Two adjusting screws on each pump's control valve have to keep their setting and stay oil-tight, which makes 6,000 of these a year.

The screw is M10 x 1.5 and comes up through the flat top of a steel spring housing; the smaller of the two tops is 20 mm across. Taking that top as datum, the screw's end stands between 18 and 25 mm high, depending on the setting. A blind cap with a 19 mm hexagon and 20.5 mm of thread goes on the screw above this part and tightens down on it.

Oil at up to 315 bar can creep up the screw's thread. An O-ring 11 x 1.5 seals the joint below this part and another the joint above. It sits outdoors on some units and is slackened whenever the valve is reset. The oil below it must be free of pressure then: one spring housing always drains to the tank, and the other is set at standby with its signal port vented first.

The thread itself cannot seal, so both faces must. The nut is turned from 19 mm hexagon bar in 11SMnPb30 and plated with 8 µm of zinc-nickel. The same spanner then fits nut and cap. Blackening would hardly keep rust off outdoors, and rust that creeps in across the faces would spoil the seal. On a thread's flanks the plating takes four times its thickness off the pitch diameter, 32 µm here, so the thread is tapped to 6G, which starts 32 µm wider than the usual 6H. The cap and the spring housing are blackened, and the rings seal against their faces as well, so their designers are asked for the same 8 µm of zinc-nickel and the same 6G in their M10 threads. The housing's outer thread has room for it at the usual 6g.

Each face has a recess, 14 mm wide and 1.15 mm deep, for its ring. The 1.5 mm cord is squeezed by 23%, while the metal outside the recess, up to 18 mm in diameter, makes solid contact and takes the tightening force. That face fits on the 20 mm top.

The nut is 7 mm high. Between the recesses 4.7 mm of thread remain, about three turns. At 315 bar oil in the lower recess lifts the nut with 75 mm² x 31.5 MPa = 2.4 kN, which those turns carry easily.

With 7 mm of nut and 20.5 mm of thread in the cap there is room for the screw's end at 25 mm. Both faces are alike, so the nut fits either way up.

The model, in build123d:

```python
"""Lock nut."""

from math import cos, radians, tan
from build123d import *

ADJUSTER_M = 10  # tapped to 6G, which leaves room for 0.008 of zinc-nickel
NUT_HEX = 19
NUT_T = 7
NUT_RECESS = (14, 1.15)


def across_corners(flats):
    return flats / cos(radians(30))


def half_section(*runs):
    """A lathe section through points (diameter, z); a third number is the radius of the arc that leads there."""
    points = [p for run in runs for p in run]
    with BuildSketch(Plane.XZ) as sketch:
        with BuildLine():
            for a, b in zip(points, points[1:] + points[:1]):
                ends = (a[0] / 2, a[1]), (b[0] / 2, b[1])
                RadiusArc(*ends, -b[2]) if len(b) > 2 else Line(*ends)
        make_face()
    return sketch.sketch


def solid_section(profile):
    return half_section([(0, profile[0][1])] * (profile[0][0] > 0), profile, [(0, profile[-1][1])] * (profile[-1][0] > 0))


def turned(outside, inside=None, flats=None):
    """A piece turned from round bar, or from hexagon bar of these flats."""
    with BuildPart() as piece:
        revolve(half_section(outside, inside) if inside else solid_section(outside), Axis.Z)
        if flats:
            with BuildSketch():
                RegularPolygon(flats / 2, 6, major_radius=False)
            extrude(amount=100, both=True, mode=Mode.INTERSECT)
    return piece.part


def collar(flats, z0, z1):
    """A hexagon's blank, with its corners broken at 30 degrees."""
    d = across_corners(flats) + 0.2
    rise = (d - flats + 1) / 2 * tan(radians(30))
    return [(flats - 1, z0), (d, z0 + rise), (d, z1 - rise), (flats - 1, z1)]


LOCK_NUT = collar(NUT_HEX, 0, NUT_T)

d, depth = NUT_RECESS

result = turned(LOCK_NUT, [(d, NUT_T), (d, NUT_T - depth), (ADJUSTER_M, NUT_T - depth), (ADJUSTER_M, depth), (d, depth), (d, 0)], NUT_HEX)
```
